- Turns a mechanical bird left and right during one 11 s turn of a spring barrel.
- Datum: the barrel's axis. The cam sits on a hub of 7.025 mm, clocked by a 0.8 mm pin at 5 mm radius. Seen from above, the barrel turns anticlockwise, and at the start this pin stands 14.5° anticlockwise of the lever's pivot.
- Follower: a 1.2 mm round pin on a lever. The lever's pivot is 16.5 mm from the axis, the pin 15.5 mm from the pivot. Seen from above, the pin lies clockwise of the pivot round the axis.
- The pin's centre must stand 9.0 mm from the axis for the bird at 0°, 7.2 for +45° and 10.75 for -45°.
- Heading against barrel angle: 0° at the start; +45° at 37°; -45° at 103°; -6° from 134° to 142°; +45° at 180°; -45° at 244°; 0° from 280° to the end.
- A spring holds the pin on the cam with at most about 0.7 N.
- Height free: 1.5 mm. Another pin swings in to 10.7 mm from the axis.
- 200 a year, oiled, indoors.

The bird should start and stop each sweep softly, so the pin's path joins the poses with sine waves. The cam's edge lies one pin radius, 0.6 mm, inside that path. Its radius runs from 6.6 to 10.15 mm, which stays clear of the other pin at 10.7.

The steepest sweep is 90° of heading in 64° of barrel turn. There the edge slopes at up to about 34° to a circle round the axis. The lever carries the pin partly along with the cam, so the push is only about 23° off the pin's line of travel, which a light follower still climbs smoothly.

At 1.2 mm thick the cam leaves 0.3 mm of the free height and gives the pin a broad edge. The 7 mm bore is a press fit on the hub. A 0.9 mm hole at 5 mm radius takes the clocking pin, with more than 1 mm of metal outside it.

Load is small, so brass sheet is enough. The blank is cut by laser. The bore is then reamed and the edge milled in one holding, so that the curve runs true to the axis.

The model, in build123d:

```python
"""Turn cam. The pin's path runs in sine waves from pose to pose; the cam lies one pin's radius inside it.

The barrel's angles in DANCE count from 138 degrees after the start, and the cam is drawn as it stands then."""

import math
from build123d import *

def polar(radius, angle, centre=(0, 0)):
    return centre[0] + radius * math.cos(math.radians(angle)), centre[1] + radius * math.sin(math.radians(angle))


def bearing(start, end):
    return math.degrees(math.atan2(end[1] - start[1], end[0] - start[0]))


def turned(point, angle, about=(0, 0)):
    return polar(math.dist(point, about), bearing(about, point) + angle, about)


def meet(a, from_a, b, from_b, side):
    """The point at these distances from a and b, left (1) or right (-1) of the line from a to b."""
    span = math.dist(a, b)
    return polar(from_a, bearing(a, b) + side * math.degrees(math.acos((span**2 + from_a**2 - from_b**2) / (2 * span * from_a))), a)


def seen_from(origin, point):
    return point[0] - origin[0], point[1] - origin[1]


def cos(angle):
    return math.cos(math.radians(angle))


GREAT = (0.4, 96, 10)
BARREL_AT = (5, -5)
SECOND_AT = polar(GREAT[0] * sum(GREAT[1:]) / 2, 239, BARREL_AT)
HUB_D = 7
BARREL_TURN = bearing(BARREL_AT, SECOND_AT)
CAM_T = 1
TURN_CAM_T = 1.2
TURN_NOW = -6
LET_DOWN = 142
RISEN = 222
DANCE = [(RISEN - 360, 0), (-101, 45), (-35, -45), (-4, TURN_NOW), (4, TURN_NOW), (42, 45), (106, -45), (LET_DOWN, 0), (RISEN, 0)]
STEADY_AT = polar(5, BARREL_TURN)
STEADY_D = 0.8
CAM_PIN = 1.2
TURN_AT = (6, 11.5)
TURN_ARM = 15.5
TURN_PIN_R = 9
TURN_PIN_AT = meet(TURN_AT, TURN_ARM, BARREL_AT, TURN_PIN_R, 1)
STEM_X = -13.4
BIRD_PINION = (0.3, 16)
RACK_D = 2
PINION_R = BIRD_PINION[0] * BIRD_PINION[1] / 2
RACK_X = PINION_R + RACK_D / 2 - BIRD_PINION[0]
LOW = (Align.CENTER, Align.CENTER, Align.MIN)
CUT = Mode.SUBTRACT


def rod(d, z0, z1, *places, mode=Mode.ADD):
    with Locations(*[(*p, z0) for p in places or [(0, 0)]]):
        Cylinder(d / 2, z1 - z0, align=LOW, mode=mode)


def bore(d, z0, z1, *places):
    rod(d, z0, z1, *places, mode=CUT)


def turn_lever_angle(yaw):
    """The turn lever's swing that pushes the rack to this turn of the bird."""
    return math.degrees(math.atan(-PINION_R * math.radians(yaw) / (TURN_AT[0] - STEM_X - RACK_X)))


def plate_cam(outline, seat, *holes, thick=CAM_T):
    with BuildPart() as cam:
        extrude(outline, amount=thick, dir=(0, 0, 1))
        bore(seat, 0, thick)
        for d, at in holes:
            bore(d, 0, thick, at)
    return cam.part


def path(t):
    t = (t - DANCE[0][0]) % 360 + DANCE[0][0]
    (t0, a), (t1, b) = next(pair for pair in zip(DANCE, DANCE[1:]) if t <= pair[1][0])
    pin = turned(TURN_PIN_AT, turn_lever_angle(a + (b - a) * (1 - cos(180 * (t - t0) / (t1 - t0))) / 2), TURN_AT)
    return Vector(turned(seen_from(BARREL_AT, pin), -t))

points = [path(t) + (path(t + 0.1) - path(t - 0.1)).normalized().cross(Vector(0, 0, CAM_PIN / 2)) for t in range(360, 0, -4)]

result = plate_cam(Face(Wire([Edge.make_spline(points, periodic=True)])), HUB_D, (STEADY_D + 0.1, STEADY_AT), thick=TURN_CAM_T)
```
